The rod eye of a boom's lifting cylinder, 46 mm wide with a greased bronze bush, hangs between two 20 mm lugs with 0.5 mm of play on each side, all bored 35 mm. This part joins them and carries up to 90 kN while the eye swings through about 112°; an 8 mm flag with a 29.4 mm hole, lying on the outer face of one lug, must hold it still. It is pushed in from the flag's side, works in dust and rain, and six are needed a year.

Bending decides the steel. Lugs and eye put 45 kN on each half at a lever of 22 mm, or 1.0 kN m. A pin 34.9 mm in diameter sees 237 MPa, and 47 MPa in shear. 42CrMo4 carries that with a good margin, and can be induction hardened where the bush rubs. The bush bears at about 56 MPa.

The pin is turned, hardened and ground. Its full diameter runs 87 mm, from outer face to outer face of the lugs, and is 0.08 mm under size so that it slides in. A long chamfer at the far end finds the holes.

At the flag's end it steps down to a 28.9 mm spigot, 12 mm long. The flag slips over it and is welded on before the hardening, with 4 mm standing proud for the bead. 42CrMo4 cracks beside a cold weld, and a flag that breaks off would let the pin walk out under the boom, so pin and flag are preheated to about 300 °C and cool slowly afterwards. The grease comes through the cylinder's eye, so the pin needs no drilling.

CAD program (build123d, mm):

```python
"""Boom cylinder pin."""

from collections import namedtuple
from functools import cache
from build123d import *

Ram = namedtuple("Ram", "bore rod tube pin eye closed stroke fork")  # hydraulic cylinder
RUN_FIT = 0.08
KEEPER_T = 8
BOOM_RAM = Ram(80, 45, 95, 35, 46, 790, 560, False)
BOOM_LUG_T = 20
BOOM_LUG_Y = (BOOM_RAM.eye + 1 + BOOM_LUG_T) / 2
BOOM_LUG_SPAN = 2 * BOOM_LUG_Y + BOOM_LUG_T


def turned(*profile):
    """A piece turned about z from its half section (r, z)."""
    with BuildPart() as piece:
        with BuildSketch(Plane.XZ):
            Polygon(*profile, align=None)
        revolve(axis=Axis.Z)
    return piece.part


def hinge_pin_profile(d, span):
    r = (d - RUN_FIT) / 2
    return (0, 0), (r - 1, 0), (r, 2.5), (r, span), (r - 3, span), (r - 3, span + KEEPER_T + 3), (r - 4, span + KEEPER_T + 4), (0, span + KEEPER_T + 4)


def flag_pin(d, span):
    """A cylinder's pin, which its keeper holds still: the cylinder's eye swings on it."""
    return turned(*hinge_pin_profile(d, span))


@cache
def make_boom_cylinder_pin():
    return flag_pin(35, BOOM_LUG_SPAN)


result = make_boom_cylinder_pin()
```
